We need a block that carries the pivot pin of a swinging wheel arm under a robot's 8 mm steel bottom plate.

Datum: the plate's underside, the arm's inner face, and the pin's axis. The 16 mm pin runs level, square to the arm, 53 mm below the plate. A bush flange stands 1 mm proud of the arm's face and needs 0.2 mm of play. The plate has four 6.6 mm holes, 11 and 25 mm inward from the arm's face and 12 mm to each side of the pin's axis. The arm passes through a slot in the plate, whose edge lies 2.5 mm inward from the arm's face.

A battery tray stands 39 mm inward, and the pin needs 5 mm beyond the block for its clip. Stay within 74 mm below the plate.

The arm pushes up with 240 N, three times that over sills. The wheel stands beside the arm, so this load acts 45 mm outside the arm's inner face. Thrust along the robot reaches 180 N. Indoor use; 100 a year.

The load acts outside the block, so the bore must resist tilting as well as lift. I make the block 30 mm wide along the pin. At 720 N, acting 61 mm from its middle, the highest pressure in the bore is about 20 MPa, low for steel.

The body is a length of bright C45 flat bar, 30 x 40 mm, sawn to 67 mm. The bar's own faces serve as sides, so only the head is faced. The 16 mm bore is reamed 53 mm below the head, with its mouth toward the arm broken by 0.5 mm. That leaves 6 mm of steel below the bore and 12 mm on each side.

Four blind M6 threads in the head match the plate's holes. They have 15 mm of full thread, enough for a screw that enters two diameters, and end well above the bore. The block overhangs the edge of the plate's slot by 1.3 mm, so it pries about that edge. The inner pair resists the prying: 720 x 47.5/22.5 = 1,520 N, or 760 N a screw. Zinc plating protects the steel indoors.

CAD program (build123d, mm):

```python
"""Pivot block. Hangs under the bottom plate and holds the pivot pin; +x faces the arm.

The origin is the middle of the head, 16.2 mm inward from the arm's inner face."""

import math
from build123d import *

PLATE_Z = 94
PIVOT_Z = 41
PIN_D = 16
PIVOT_BLOCK = (30, 40, PLATE_Z - PIVOT_Z + 14)
PIVOT_BLOCK_SCREWS = [(x, y) for x in (-8.8, 5.2) for y in (-12, 12)]
TAP_DEEP = 15  # full thread in blind M6 holes
UP, DOWN, RIGHT, FRONT, BACK = (Rot(*a) for a in [(0, 0, 0), (180, 0, 0), (0, 90, 0), (90, 0, 0), (-90, 0, 0)])  # where a piece's z points
ON, UNDER = (Align.CENTER, Align.CENTER, Align.MIN), (Align.CENTER, Align.CENTER, Align.MAX)


def slope(degrees):
    return math.tan(math.radians(degrees))


def bores(d, depth, places):
    """Holes in the open part, from each place along its z."""
    with Locations(*places):
        Cylinder(d / 2, depth, align=ON, mode=Mode.SUBTRACT)


def tapped_m6(places):
    """Blind M6 holes: full thread, then the tap drill and its point."""
    bores(6, TAP_DEEP, places)
    bores(5, TAP_DEEP + 4, places)
    with Locations(*[p * Pos(0, 0, TAP_DEEP + 4) for p in places]):
        Cone(2.5, 0, 2.5 / slope(59), align=ON, mode=Mode.SUBTRACT)


with BuildPart() as piece:
    Box(*PIVOT_BLOCK, align=UNDER)
    with Locations(Pos(PIVOT_BLOCK[0] / 2, 0, PIVOT_Z - PLATE_Z) * RIGHT):
        CounterSinkHole(PIN_D / 2, PIN_D / 2 + 0.5, counter_sink_angle=90)
    tapped_m6([Pos(*p) * DOWN for p in PIVOT_BLOCK_SCREWS])

result = piece.part
```
